Cover the left wheel of a cleaning robot from above, and hold its swinging arm down in its bearings. Coordinates in mm: origin on the floor under the robot's centre, x forward, y left, z up.

- Chassis floor z 19; bosses for 2.9 screws at (44.5, 116) and (−79.5, 138), top z 26, and (−34, 96), top z 35.7.
- Wheel 70 × 20, centre (0, 116, 35).
- Arm between y 127.5 and 144.1, pivot x −56.25, z 35. Its journals are 28.6 across at y 124.6 to 127.4 and 8 across at y 144.2 to 147; the chassis has the lower half bearings.
- The arm's motor, 24.4 across, runs inboard from the pivot to y 91.
- Raised, the arm's flat top stops against this part at z 62.45, with 21 N at the wheel. It drops 26 degrees and must stop there too.
- The arm's horn, 7 wide, rises to z 72 above the pivot. A spring pulls it forward with 15 N, from a fixed point at (28, 135.8, 68.5).
- A microswitch, with 2.2 screws at (−31.7, 118) and (−31.7, 124.5), senses the drop.
- The boss of the arm's first gear, 5.2 across, stands out inboard to y 125.3; with the arm raised its centre is at x −38.1, z 43.5.
- The roller housing's pivot pin, 5 across at x −24, z 33, reaches out to y 92.5. It lies in a chassis fork that is open above, and this part must keep it in.
- The mop's leads pass the horn at y 147, z 67.5, and must not touch it.

The deck above starts at z 73.5.

The part is cover, bearing cap, end stop and spring anchor at once, so it is one PC-ABS moulding, tough enough for the arm's knocks. Walls are 1.8 mm, the arch's 1.7 mm.

The roof's underside lies at z 62.45, where the raised arm rests flat on it. The wheel stands higher, so an arch rises over it: 1.5 mm clear of the tread and 0.9 mm of the tyre's sides inside, 0.3 mm under the deck outside. Ribs from the roof form the upper halves of both pivot bearings.

The horn passes through a slot in the roof. The slot's front end stops it when the wheel has dropped 26 degrees. A narrower slot ahead of it makes room for the spring.

The spring's peg is 3.7 mm across and stands on the roof at z 64.25. The pull acts 4.25 mm up: 15 × 4.25 = 64 N mm, or 13 MPa at the root, which has a fillet.

The motor leaves through a notch in the inner wall, open below. Its sides lean 3.5 degrees, so the mould's halves form it without a slide.

The inner screw ear reaches over the roller housing's pin, 0.2 mm above it, and keeps it in its fork.

The model, in build123d:

```python
"""Left wheel hood."""

from functools import cache
from math import cos, hypot, radians, sin, tan
from build123d import *

LEFT, RIGHT = 1, -1
SIDES = (LEFT, RIGHT)
CUT = Mode.SUBTRACT


def polar(r, angle, about=(0, 0)):
    return about[0] + r * cos(radians(angle)), about[1] + r * sin(radians(angle))


DRAFT = 0.6
SLOPE = tan(radians(DRAFT))
WALL = 2
THIN = 1.8
CORNER = 0.9
ROOT = 0.6
SHUT_OFF = 3.5  # the lean of steel that shuts on steel
PILOT = 2.3
CLEAR = 3.2
SMALL_PILOT = 1.75
SMALL_BOSS = 4.8
TOP = 80
FLOOR = 19
DECK_UNDER = 73.5
MOUTH_Z = 33
MODULE = 0.7
PINION_TEETH = 12
WHEEL_TEETH = 45
CENTRES = MODULE * (PINION_TEETH + WHEEL_TEETH) / 2 + 0.05
TYRE_D = 70
AXLE_Z = TYRE_D / 2
ARM_Y, ARM_DROP, TRAIN_ANGLE = 127.5, 26, 25
FIRST_GEAR = polar(CENTRES, TRAIN_ANGLE)
SECOND_GEAR = polar(CENTRES, 0, FIRST_GEAR)
AXLE = polar(CENTRES, -TRAIN_ANGLE, SECOND_GEAR)
PIVOT_X = -AXLE[0]
ARM_R = 19
ARM_DEPTH = 14.8
SLEEVE_D, TRUNNION_D, HORN, HORN_R = 28.6, 8, 33.5, 3.5
HOOD_X, HOOD_Y, HOOD_UNDER = (-74.5, 39.5), (102.5, 151.3), AXLE_Z + FIRST_GEAR[1] + ARM_R
HOOD_SCREWS = (((44.5, 116), 26), ((-79.5, 138), 26), ((-34, 96), 35.7))
SPRING_Y, SPRING_PEG_X, SPRING_PEG_D = ARM_Y + 8.3, 28, 3.6
DROP_SWITCH, HORN_DROPPED = (-33.2, ARM_Y - 6.2), PIVOT_X + HORN * sin(radians(ARM_DROP)) + HORN_R
FLOAT_PIVOT = (-24, MOUTH_Z)


def disc(d, at=(0, 0)):
    return Face(Wire.make_circle(d / 2, Plane((*at, 0))))


def discs(d, points):
    return [disc(d, at) for at in points]


def outline(*points):
    face = Face(Wire.make_polygon([(*p, 0) for p in points]))
    return face if face.normal_at().Z > 0 else -face


def oblong(x0, x1, y0, y1, r=0):
    face = outline((x0, y0), (x1, y0), (x1, y1), (x0, y1))
    return face.fillet_2d(r, face.vertices()) if r else face


def centred(length, width, at=(0, 0), r=0, angle=0):
    return Pos(*at) * Rot(Z=angle) * oblong(-length / 2, length / 2, -width / 2, width / 2, r)


def rounded_at(solid, z, r):
    """The solid with its edges at that level rounded."""
    return solid.fillet(r, [edge for edge in solid.edges() if all(abs((edge @ f).Z - z) < 1e-4 for f in (0, 0.5, 1))])


def footed(solid, r):
    """An upright wall or post with a fillet round its root."""
    box = solid.bounding_box()
    floor = Solid.make_box(box.size.X + 20, box.size.Y + 20, 1, Plane(box.min - Vector(10, 10, 1)))
    standing = (floor + solid).solid()
    top = standing.faces().filter_by(Plane.XY).sort_by(Axis.Z)[1]
    return (standing.fillet(r, top.inner_wires()[0].edges()) - floor).solid()


def prisms(outlines, z0, z1, draft=0.0, on=Plane.XY, nose=0.0, foot=0.0):
    """Outlines drawn from z0 to z1 of a plane; with draft they narrow toward z1. nose rounds the edges at z1, foot fillets the root at z0."""
    way, solids = 1 if z1 > z0 else -1, []
    z0 -= way * foot / 20  # a root's fillet runs out just inside the floor
    for face in (f for shape in (outlines if isinstance(outlines, list) else [outlines]) for f in shape.faces()):
        solid = Solid.extrude(Pos(Z=z0) * face, (0, 0, z1 - z0))
        if draft:
            walls = [f for f in solid.faces() if f.bounding_box().size.Z > abs(z1 - z0) / 2]
            solid = solid.draft(walls, Plane((0, 0, z0), z_dir=(0, 0, way)), draft)
        if nose:
            solid = rounded_at(solid, z1, nose)
        if foot:
            solid = footed(solid, foot) if way > 0 else footed(solid.mirror(Plane.XY), foot).mirror(Plane.XY)
        solids.append(on.location * solid)
    return solids


def ring(profile, at=(0, 0)):
    """A profile of (radius, z) turned about an upright axis; a third number rounds that corner."""
    section = outline(*(corner[:2] for corner in profile))
    for r, z, radius in (corner for corner in profile if len(corner) > 2):
        section = section.fillet_2d(radius, section.vertices().sort_by_distance((r, z, 0))[:1])
    return Pos(*at) * Solid.revolve(Plane.XZ * section, 360, Axis.Z)


def straight(outlines, z0, z1, mode=Mode.ADD, on=Plane.XY):
    add(prisms(outlines, z0, z1, 0, on), mode=mode)


def drafted(outlines, z0, z1, mode=Mode.ADD, draft=DRAFT, on=Plane.XY, nose=0.0, foot=0.0):
    add(prisms(outlines, z0, z1, draft, on, nose, foot), mode=mode)


def turned(profile, mode=Mode.ADD, at=((0, 0),)):
    add([ring(profile, point) for point in at], mode=mode)


def pilot_holes(points, mouth, floor, d=PILOT):
    """Cored holes for thread-forming screws, each with a lead-in."""
    lead, taper = 0.4 if floor > mouth else -0.4, abs(floor - mouth) / 2 * SLOPE
    turned([(0, mouth), (d / 2 + 0.4, mouth), (d / 2 + taper, mouth + lead), (d / 2 - taper, floor), (0, floor)], CUT, points)


SIDE_ON = Plane.XZ  # outlines in (x, z), drawn along -y


def saddle(x, z, d, y0, y1, base, half):
    """Half a plain bearing on a rib that stands on base or hangs from it."""
    return prisms(oblong(x - half, x + half, y0, y1), base, z, DRAFT)[0] - prisms(disc(d + 0.3, (x, z)), 1 - y0, -1 - y1, on=SIDE_ON)[0]


def arm_saddles(base, half):
    outer = ARM_Y + ARM_DEPTH + THIN
    return [saddle(PIVOT_X, AXLE_Z, SLEEVE_D, ARM_Y - 2.9, ARM_Y - 0.1, base, half), saddle(PIVOT_X, AXLE_Z, TRUNNION_D, outer + 0.1, outer + 2.9, base, 6)]


def hood_plan(inset=0.0):
    (x0, x1), (y0, y1) = HOOD_X, HOOD_Y
    return outline((x0 + inset, y0 + inset), (x1 - inset, y0 + inset), (x1 - inset, 132 - inset), (33 - inset, 132 - inset), (33 - inset, 143 - inset), (23 - inset, 143 - inset),
                   (23 - inset, y1 - inset), (x0 + inset, y1 - inset))


def hood_wall(inset):
    """The plan with its corners rounded, so that the wall runs evenly round them."""
    plan, hollow = hood_plan(inset), {(33 - inset, 132 - inset), (23 - inset, 143 - inset)}
    for r, inward in ((1.5 + THIN - inset, False), (CORNER + inset, True)):
        corners = [v for v in hood_plan(inset).vertices() if any(hypot(v.X - x, v.Y - y) < 0.01 for x, y in hollow) == inward]
        plan = plan.fillet_2d(r, [v for v in plan.vertices() if any(v.distance_to(corner) < 0.01 for corner in corners)])
    return plan


def hood_ears():
    (front, _), (rear, _), (inner, _) = HOOD_SCREWS
    return [oblong(HOOD_X[1] - 1, front[0] + 4, front[1] - 4, front[1] + 4), oblong(rear[0] - 4, HOOD_X[0] + 1, rear[1] - 4, rear[1] + 4),
            oblong(inner[0] - 4.5, FLOAT_PIVOT[0] + 5, 89, HOOD_Y[0] + 1)]


def motor_notch():
    """In the hood's inner wall; its edges lean, so that the mould's halves shut along them."""
    return prisms(centred(28.6, 12, (PIVOT_X, HOOD_Y[0])), FLOOR, AXLE_Z + 13.5, SHUT_OFF)[0]


DROP_SWITCH_SCREWS = [(DROP_SWITCH[0] + 1.5, DROP_SWITCH[1] + way * 3.25) for way in SIDES]


@cache
def make_left_wheel_hood():
    roof = HOOD_UNDER + THIN
    horn_stop = HORN_DROPPED - 0.1

    def arch(inset):
        drum = prisms(disc(TYRE_D + 6.4 - 2 * inset, (0, AXLE_Z)), -90, -140, on=SIDE_ON)[0]
        cap = (drum & prisms(oblong(-40, 40, HOOD_Y[0] + 0.6 + inset, ARM_Y + 1.2 - inset), HOOD_UNDER - 1, TOP, DRAFT)[0]).solid()
        return cap.fillet(CORNER + THIN - inset, cap.edges().filter_by(GeomType.LINE, reverse=True))

    with BuildPart() as hood:
        drafted(hood_wall(0), FLOOR, roof, nose=CORNER + THIN)
        add(arch(0))
        for ear, (at, z) in zip(hood_ears(), HOOD_SCREWS):
            straight(ear - disc(CLEAR, at), z, z + WALL)
            fillet(hood.edges(Select.NEW).filter_by(Plane.XY), CORNER)
        drafted(hood_wall(THIN), FLOOR, HOOD_UNDER, CUT, nose=CORNER)
        add(arch(1.7), mode=CUT)
        add(motor_notch(), mode=CUT)
        add(arm_saddles(HOOD_UNDER, 17.4))
        straight(oblong(PIVOT_X + 7, PIVOT_X + 20, ARM_Y - 4, ARM_Y + 1), AXLE_Z - 1, AXLE_Z + 11.5, CUT)  # room for the first gear's boss
        # Slots for the arm's horn and its spring; the horn meets the wide slot's end when the wheel has dropped
        straight([oblong(PIVOT_X - 5, horn_stop, ARM_Y - 0.1, ARM_Y + ARM_DEPTH + THIN + 0.1), oblong(horn_stop - 1, 21, SPRING_Y - 4.5, SPRING_Y + 4.5)], HOOD_UNDER, roof, CUT)
        drafted(disc(SPRING_PEG_D + 0.1, (SPRING_PEG_X, SPRING_Y)), roof, DECK_UNDER - 0.2, foot=ROOT)
        drafted(oblong(PIVOT_X - 6, horn_stop + 2, 144.5, 145.8), roof, roof + 5)  # keeps the mop's leads off the horn
        drafted(discs(SMALL_BOSS, DROP_SWITCH_SCREWS), HOOD_UNDER, HOOD_UNDER - 5.5)
        pilot_holes(DROP_SWITCH_SCREWS, roof, HOOD_UNDER - 5.5, SMALL_PILOT)
    return hood.part


result = make_left_wheel_hood()
```
